Load-carrying core of a 1.2 kg folding quadcopter; 15,000 a year. Coordinates in mm: x from mid-plane, y from nose, z from floor.
- Front arm hinges: 3 mm pins at (±34,71.5) on a face at z 69.2, with 2.48 mm peg holes at (±29.8,71.5) and (±34.6,75.7). Upper plate at z 83.9, screws (±15,71.5), (±24,83.5).
- Rear hinges: pins at (±34,187.5) under a face at z 43.5. Lower plate at z 28.8, screws (±15,187.5), (±24,175.5).
- Battery from the tail: underside z 50.2 and 50.4 wide at y 198.2, tapering to underside z 51.2 and 48.4 wide at its nose (y 91.5). Plug screws (±13,85.4,69.2).
- Circuit board: screws (±20.5,109,34), (±14,165,34). A 2.5 W chip, 15 square, tops out at (0,142,35.4).
- Blower screws (12,95.5,48.4), (−12,119.5,48.4).
- Cover screws at z 28.5: (±13,87.3), (±21,96.5), (±21.6,157); also (±15,187.5,45.4), (±34.5,54.3,76.3).
- Cable holes, 7.6 mm: (±10,78.2).
- Rotors lift 8.2 N each, at y 16.6 and 244.6.

The hinge faces lie at different heights with a battery between them, so the frame is a stepped plate: a 2 mm front deck, a 1.6 mm tray under the battery and a 1.9 mm rear plate. At 15,000 a year I die-cast it in A380, with a parting line that follows the steps.

Two rear rotors bend the rear step by 16.4 N × 74 mm = 1.2 N m. Its 1.8 mm wall alone sees about 46 MPa, against some 160 MPa yield. Flanges 1.7 mm thick turn the tray into a channel and brace that step. Upper rails guide the battery's narrow nose.

Posts reach down to the board and cover screws. A hollow pedestal stops at z 36.2, which leaves 0.8 mm over the chip for a soft thermal pad. Eighteen fins, nearly 7 mm deep, pass the heat to the blower's air.

Threads, pin holes and peg holes are machined after casting, because they need truer positions than the die gives.

The part in CadQuery (millimetres):

```python
"""Frame."""

import math
import cadquery as cq

DRAFT = 1.0
TOP_SEAM = 76.3
FLANK_SEAM = 55.6
FLOOR_LOW = 45.4
GUIDE_PLAY = 0.15
GUIDE_OUT = 26.15
GUIDE_END = 132
NOSE_SCREWS = ((34, 23), (34.5, 54.3))
CHIN_SCREW = (13, 87.3)
BELLY_SCREWS = ((21, 96.5), (21.6, 157))
BELLY_POST_Z = 28.5
HINGE_X, FRONT_HINGE_Y, REAR_HINGE_Y = 34, 71.5, 187.5
FRONT_LUG_Z, REAR_LUG_Z, HINGE_GAP = 69.2, 28.8, 14.7
BRIDGE_POSTS = ((15, 0), (24, 12))  # x, and distance from the hinge line toward the middle of the body
FRONT = dict(hinge=FRONT_HINGE_Y, way=1)
REAR = dict(hinge=REAR_HINGE_Y, way=-1)
PIN_D = 3
STOP_HEADING = 131
KEY_SPREAD = 49
KEY_R = 4.2
KEY_FIT = 2.48
DECK_T, TRAY_LOW, TRAY_TOP, TRAY_HALF, TRAY_END = 2, 48.4, 50, 24.6, 170.4
FLANGE_T, FLANGE_LOW, FLANGE_TOP, GUSSET_Y = 1.7, 41, 60, 77
BOARD_SCREWS, BOARD_Z = ((20.5, 109), (14, 165)), 34  # x and y of the screws, and the height of the board's upper face
BLOWER_Y = 107.5
BLOWER_SCREWS = ((12, -12), (-12, 12))
CHIP_Y = 142
CHIP_T = 1.4
PAD_T = 0.8
PLUG_SCREW = (13, 85.4)
LOOM_HOLE, LOOM_D = (10, 78.2), 7.6
PACK_RIM = 198.2
PACK_Z = 69.4
PACK_HALF = (25.2, 19.2)
PACK_DRAFT = 0.55


def outline(corners, level, inset=0.0):
    """A closed wire at a level through corners (x, y) or (x, y, radius), moved inward by inset."""
    flat = [cq.Vector(c[0], c[1]) for c in corners]
    hand = math.copysign(1, sum(a.cross(b).z for a, b in zip(flat, flat[1:] + flat[:1])))
    runs = []
    for k, here in enumerate(flat):
        come, go = (here - flat[k - 1]).normalized(), (flat[(k + 1) % len(flat)] - here).normalized()
        here = here + cq.Vector(-come.y - go.y, come.x + go.x) * (hand * inset / (1 + come.dot(go)))
        run = [here]
        if len(corners[k]) > 2 and corners[k][2]:
            radius = max(corners[k][2] - inset * math.copysign(1, hand * come.cross(go).z), 0.1)
            half = math.acos(come.dot(go)) / 2
            reach = radius * math.tan(half)
            run = [here - come * reach, here + (go - come).normalized() * (radius * (1 / math.cos(half) - 1)), here + go * reach]
        runs.append([(p.x, p.y) for p in run])
    wire = cq.Workplane("XY", origin=(0, 0, level)).moveTo(*runs[0][0])
    for run, following in zip(runs, runs[1:] + runs[:1]):
        if len(run) > 1:
            wire = wire.threePointArc(run[1], run[2])
        wire = wire.lineTo(*following[0])
    return wire.close()


def lofted(first, last):
    return cq.Workplane(obj=cq.Solid.makeLoft([first.val(), last.val()], True))


def drawn(corners, start, end, draft=0.0):
    """The outline extruded from start to end, narrowing by the draft angle."""
    if not draft:
        return outline(corners, start).extrude(end - start)
    return lofted(outline(corners, start), outline(corners, end, abs(end - start) * math.tan(math.radians(draft))))


def oblong(u0, u1, v0, v1, radius=0.0):
    return [(u0, v0, radius), (u1, v0, radius), (u1, v1, radius), (u0, v1, radius)]


def placed(solid, places, level):
    """Copies of a solid at places (x, y) on a level."""
    return cq.Workplane("XY", origin=(0, 0, level)).pushPoints(places).eachpoint(lambda loc: solid.moved(loc))


def pegs(places, d, start, end, draft):
    """Rounds of diameter d at start that narrow toward end by the draft angle."""
    length = abs(end - start)
    way = cq.Vector(0, 0, math.copysign(1, end - start))
    cone = cq.Solid.makeCone(d / 2, d / 2 - length * math.tan(math.radians(draft)), length, cq.Vector(0, 0, 0), way)
    return placed(cone, places, start)


def across(half):
    """The whole of an outline whose right half is given from the middle line round to it again."""
    right = [c for c in half if c[0]]
    return right + [(-c[0], *c[1:]) for c in reversed(right)]


def pairs(*places):
    return [(side * x, y) for x, y in places for side in (1, -1)]


def polar(radius, angle):
    return radius * math.cos(math.radians(angle)), radius * math.sin(math.radians(angle))


def profile(corners, half=60):
    """A side outline (y, z) drawn right across the body."""
    return cq.Workplane("YZ").polyline(corners).close().extrude(half, both=True)


def pack_inset(y):
    """How much the pack's draft has narrowed it at y."""
    return (PACK_RIM - y) * math.tan(math.radians(PACK_DRAFT))


def pack_bottom(y):
    return PACK_Z - PACK_HALF[1] + pack_inset(y)


def pack_side(y):
    return PACK_HALF[0] - pack_inset(y)


FLOOR_SCREW = (BRIDGE_POSTS[0][0], REAR_HINGE_Y)


def hinge_places(arm, *spots):
    """Places on both sides that are given by x and the distance from this arm's hinge line toward the middle."""
    return pairs(*((x, arm["hinge"] + arm["way"] * d) for x, d in spots))


KEYS = [(HINGE_X + x, d) for x, d in (polar(KEY_R, STOP_HEADING + side * KEY_SPREAD) for side in (1, -1))]
PEDESTAL_Z = BOARD_Z + CHIP_T + PAD_T


def pedestal_room():
    return drawn(oblong(-5.6, 5.6, CHIP_Y - 5.6, CHIP_Y + 5.6, 1.5), PEDESTAL_Z + 1.8, 52, draft=-3)


def frame_flanges():
    """They make a channel of the tray and brace it to the deck; the upper ones centre the pack's nose."""
    deck, inside = FRONT_LUG_Z - DECK_T, lambda y: pack_side(y) + GUIDE_PLAY - 0.1
    rail = drawn([(inside(87.6), 87.6), (GUIDE_OUT, 87.6), (GUIDE_OUT, GUIDE_END), (inside(GUIDE_END), GUIDE_END)], TRAY_TOP - 0.4, FLANGE_TOP, draft=DRAFT)
    rail = rail.intersect(profile([(80, 40), (GUIDE_END, 40), (GUIDE_END, TRAY_TOP + 1), (GUIDE_END - 4, FLANK_SEAM), (94, FLANGE_TOP + 1), (80, FLANGE_TOP + 1)]))
    gusset = drawn(oblong(TRAY_HALF - 1.9, TRAY_HALF + 0.2, GUSSET_Y - 1, 88.1), deck, FLANGE_LOW, draft=DRAFT)
    gusset = gusset.intersect(profile([(GUSSET_Y, deck), (90, deck), (90, 30), (84, 30), (82, TRAY_TOP)]))
    x, y = BOARD_SCREWS[0]
    web = drawn(oblong(x, TRAY_HALF - 0.4, y - 1.9, y + 1.9), TRAY_LOW, FLANGE_LOW, draft=1.5)
    wall = drawn(oblong(TRAY_HALF - FLANGE_T, TRAY_HALF, 87.2, TRAY_END - 0.6), TRAY_LOW, FLANGE_LOW, draft=1.5)
    return rail.union(gusset).union(web).union(wall).mirror("YZ", union=True)


def frame_casting():
    deck = FRONT_LUG_Z - DECK_T
    plate = REAR_LUG_Z + HINGE_GAP
    fins = [(x, y0, y1) for x in (-17.5, -12.5, 12.5, 17.5) for y0, y1 in ((126, 135), (138.5, 147.5), (151, 160)) if abs(x) < 15 or y0 < 150] + [(x, y0, y1) for x in (-7.5, -2.5, 2.5, 7.5) for y0, y1 in ((125, 131.5), (152.5, 165))]
    fin_solids = [drawn(oblong(x - 0.65, x + 0.65, y0, y1, 0.6), 41.5, TRAY_LOW, draft=-2.5).val() for x, y0, y1 in fins]
    pack_rib = profile([(93, TRAY_TOP - 0.5), (168, TRAY_TOP - 0.5), (168, pack_bottom(168) - 0.1), (93, pack_bottom(93) - 0.1)], 1).translate((18, 0, 0))
    chin_rib = drawn(oblong(CHIN_SCREW[0] - 3, CHIN_SCREW[0] + 3, 84, 87.6, 0.8), TRAY_LOW, deck, draft=-1.5)
    return (
        drawn(across([(0, 66.6), (30.4, 66.6, 2), (30.4, 51, 3), (37.5, 51, 3), (37.5, 77.6, 2.5), (27.6, 82, 2), (27.6, 88.2, 1), (0, 88.2)]), deck, FRONT_LUG_Z)
        .union(lofted(outline(oblong(-GUIDE_OUT - 0.4, GUIDE_OUT + 0.4, 86.4, 88.2), deck), outline(oblong(-GUIDE_OUT, GUIDE_OUT, 87.2, 89), TRAY_TOP)))
        .union(drawn(across([(GUIDE_OUT, 87.2), (GUIDE_OUT, GUIDE_END), (TRAY_HALF, GUIDE_END + 1.4), (TRAY_HALF, TRAY_END)]), TRAY_LOW, TRAY_TOP))
        .union(frame_flanges())
        .union(lofted(outline(oblong(-TRAY_HALF, TRAY_HALF, TRAY_END - 1.8, TRAY_END), TRAY_LOW), outline(oblong(-24.4, 24.4, TRAY_END - 1.5, TRAY_END + 0.3), plate)))
        .union(drawn(across([(0, TRAY_END - 1), (24.4, TRAY_END - 1), (27, 174.2, 2), (27, 178.5, 2), (37.2, 182.4, 2.5), (37.2, 191.6, 3), (0, 191.6)]), plate, FLOOR_LOW))
        .union(pegs(hinge_places(FRONT, *BRIDGE_POSTS), 5, FRONT_LUG_Z + HINGE_GAP, FRONT_LUG_Z, draft=-1.5))
        .union(pegs(hinge_places(REAR, *BRIDGE_POSTS), 5, REAR_LUG_Z, plate, draft=-1.5))
        .union(pegs(pairs(NOSE_SCREWS[1]), 5, TOP_SEAM, FRONT_LUG_Z, draft=-2))
        .union(pegs(pairs(CHIN_SCREW, *BELLY_SCREWS), 4.6, BELLY_POST_Z, TRAY_LOW, draft=-1.5))
        .union(chin_rib.mirror("YZ", union=True))
        .union(pegs(pairs(*BOARD_SCREWS), 4.6, BOARD_Z, TRAY_LOW, draft=-1.5))
        .union(drawn(oblong(-7.2, 7.2, CHIP_Y - 7.2, CHIP_Y + 7.2, 2.5), PEDESTAL_Z, TRAY_LOW, draft=-3))
        .union(cq.Workplane("XY").newObject(fin_solids))
        .union(pack_rib.mirror("YZ", union=True))
        .cut(pedestal_room())
        .cut(cq.Workplane("XY", origin=(0, 0, deck - 1)).pushPoints(pairs(LOOM_HOLE)).circle(LOOM_D / 2).extrude(DECK_T + 2))
    )


def frame_holes():
    """Each set of holes: its places, the height of the mouths, the way they go, their kind and their depth."""
    down, up, plate = -1, 1, REAR_LUG_Z + HINGE_GAP
    return [
        (hinge_places(FRONT, *BRIDGE_POSTS), FRONT_LUG_Z + HINGE_GAP, down, "M2", 7),
        (hinge_places(REAR, *BRIDGE_POSTS), REAR_LUG_Z, up, "M2", 7),
        (pairs(FLOOR_SCREW), FLOOR_LOW, down, "M2", 6.5),
        (pairs(CHIN_SCREW, *BELLY_SCREWS), BELLY_POST_Z, up, "M2", 7.5),
        (pairs(*BOARD_SCREWS), BOARD_Z, up, "M2", 7),
        (pairs(PLUG_SCREW), FRONT_LUG_Z, down, "M2", 6.5),
        ([(x, BLOWER_Y + y) for x, y in BLOWER_SCREWS], TRAY_LOW, up, "M1.6", 4),
        (pairs(NOSE_SCREWS[1]), TOP_SEAM, down, 2.4, 11),
        (hinge_places(FRONT, *KEYS), FRONT_LUG_Z, down, KEY_FIT, 4),
        (hinge_places(FRONT, (HINGE_X, 0)), FRONT_LUG_Z, down, "pin", 4.5),
        (hinge_places(REAR, (HINGE_X, 0)), plate, up, "pin", 4.5),
    ]


PIN_FIT = PIN_D - 0.02
THREADS = {"M1.6": (1.6, 0.35), "M2": (2, 0.4)}


def drilled(places, mouth, way, kind, depth):
    """The rooms of the holes; threads stand at their major diameter, and end in the tap drill's point."""
    if kind in THREADS:
        d, pitch = THREADS[kind]
        core = (d - pitch) / 2
        side = [(0, 0), (d / 2, 0), (d / 2, depth - 1), (core, depth - 1), (core, depth), (0, depth + 0.6 * core)]
        room = cq.Workplane("XZ").polyline([(r, way * z) for r, z in side]).close().revolve(360, (0, 0, 0), (0, 1, 0)).val()
    else:
        room = cq.Solid.makeCylinder((PIN_FIT if kind == "pin" else kind) / 2, depth, cq.Vector(0, 0, 0), cq.Vector(0, 0, way))
    return placed(room, places, mouth)


frame = frame_casting()
for holes in frame_holes():
    frame = frame.cut(drilled(*holes))

result = frame
```
